- Long hollow shaft that carries the drive of a robot's fourth axis through the forearm. Two more shafts run inside it.
- Datum: the forearm's rear face; forward is positive.
- At −27 to −1 mm: a gear wheel, bore 40, with a slot for an 8 mm key. An M5 set screw in its hub, at −6.5, presses on the key and holds the wheel lengthwise.
- At 0 to 7: a shaft seal for 40 mm. At 10.5 to 25.5: a 6008 bearing, which must locate the shaft lengthwise. At 1,144.5 to 1,159.5: a second 6008, free to float.
- The last 20 mm, up to 1,654, go into a splined sleeve, which must not slip.
- Inside: three bearings 32 mm across at about 522, 1,022 and 1,582, each in a rubber ring about 1 mm thick, and a 34 mm seal at the rear end.
- Peak torque 25 Nm, up to 2,600 rpm, both ways.
- Oil at the rear, dry elsewhere. 300 a year.

Bearings of 32 mm with 1 mm of rubber around them ask for a 34 mm bore, and the 6008 bearings for 40 mm outside. A 42CrMo4 tube drawn to 42 by 4 mm gives the bore, which stays as drawn, and leaves 1 mm a side to turn and grind the outside to 39.96. A tube drawn to 40 might not clean up.

Torque is no problem: 25 Nm puts about 4 MPa in the 3 mm wall. Whirling matters more. Over the 1,134 mm between its bearings the tube alone would whirl near 5,000 rpm, about twice its speed; the shafts inside lower that somewhat.

The tube is sawn to 1,682 mm. Two circlip grooves hold the rear bearing, and the front one floats in its housing. Both inner rings are about 0.04 mm loose on the shaft and would creep, so retaining compound fixes them to it. The keyseat is only 2.2 mm deep, which leaves 0.8 mm of wall. The wheel's set screw presses on the key right there, and at full torque, some 4 kN, it could dent that wall. It gets 1 Nm, about 1 kN, and thread-locking compound; a spur wheel has no thrust to hold. A 4 mm hole through both walls, 10 mm from the front end, takes pins that lock the sleeve. Small tapers at the ends let the bearings and the inner seal slide in place unharmed. The 40 mm seal must also pass the keyseat, whose edges would cut its lip, so it goes on over a thin fitting sleeve.

That seal also needs a hard track. Its lip runs at 5.4 m/s, and above 4 it wants about 55 HRC under it; plain 42CrMo4 has about 30 and would be grooved until oil leaks. So the band from 0 to 7 mm is induction-hardened to 55 HRC, about 1 mm deep. The outside is first turned to within 0.2 mm a side, and ground afterwards: on the raw tube, the 1 mm that comes off would take the hard layer with it. The keyseat's thin wall ends 4 mm behind the band and stays tough. The nearest circlip groove starts only 1.65 mm in front of it, so it is cut after hardening, with a carbide tool, lest its edge crack in the quench.

The model, in OpenSCAD:

```openscad
// A4 shaft. Z runs forward along it; the forearm's rear face, the brief's datum, is at z = -202.

$fn = 96;

SLIP = 0.04;

// A DIN 6885 key in a shaft; the hollow shafts take the low form.
KEY_SHAFT = 40;
KEY_WIDTH = 8;
KEY_HEIGHT = 5;
KEY_SUNK = 2.2;
KEY_LENGTH = 20;

// DIN 471 on a shaft. Its groove is a tenth wider than it is.
CLIP_GROOVE = 37.5;
CLIP_THICK = 1.75;

BEARING_6008 = [40, 68, 15];
FOREARM_REAR = -202;
A4_BEARING_Z = -10.5;
A4_TUBE = [40, 34, FOREARM_REAR - 28, 1452];  // outside, bore, from z, to z
SHAFT_LEAD = [0.45, 1.7];
MUFF_PIN = 4;
MUFF_PIN_Z = -10;

A4_CLIPS = [
    [FOREARM_REAR - A4_BEARING_Z, -1],
    [FOREARM_REAR - A4_BEARING_Z + BEARING_6008[2], 1]
];
KEY_AT = FOREARM_REAR - 14;

// The corners of a circlip's groove in a rising profile of that radius; the clip bears at z, and lies that way from it.
function clip_groove(radius, z, way) =
    let (
        other = z + way * (CLIP_THICK + 0.1),
        low = min(z, other),
        high = max(z, other),
        floor_r = CLIP_GROOVE / 2
    )
    [[radius, low], [floor_r, low], [floor_r, high], [radius, high]];

// It is ground to a sliding fit in its bearings, wheel and seals; a tube's bore stays as drawn.
module long_shaft() {
    r = (A4_TUBE[0] - SLIP) / 2;
    inside = A4_TUBE[1] / 2;
    start = A4_TUBE[2];
    end = A4_TUBE[3];
    deep = SHAFT_LEAD[0];
    long = SHAFT_LEAD[1];

    rotate_extrude()
        polygon([
            [inside, start + long],
            [inside + deep, start],
            [r - deep, start],
            [r, start + long],
            for (clip = A4_CLIPS) each clip_groove(r, clip[0], clip[1]),
            [r, end - long],
            [r - deep, end],
            [inside, end]
        ]);
}

module keyseat(z) {
    translate([KEY_SHAFT / 2 - KEY_SUNK, 0, z])
        rotate([0, 90, 0])
            linear_extrude(KEY_HEIGHT)
                hull()
                    for (side = [-1, 1])
                        translate([side * (KEY_LENGTH - KEY_WIDTH) / 2, 0])
                            circle(d = KEY_WIDTH);
}

// The cross hole of a muff, and of the long shaft that ends there.
module muff_pin_hole(end) {
    translate([0, 0, end + MUFF_PIN_Z])
        rotate([0, 90, 0])
            cylinder(d = MUFF_PIN, h = 2 * KEY_SHAFT, center = true);
}

// induction-hardened to 55 HRC under its 40 mm seal, from z = -202 to -195, between turning and grinding
difference() {
    long_shaft();
    muff_pin_hole(A4_TUBE[3]);
    keyseat(KEY_AT);
}
```
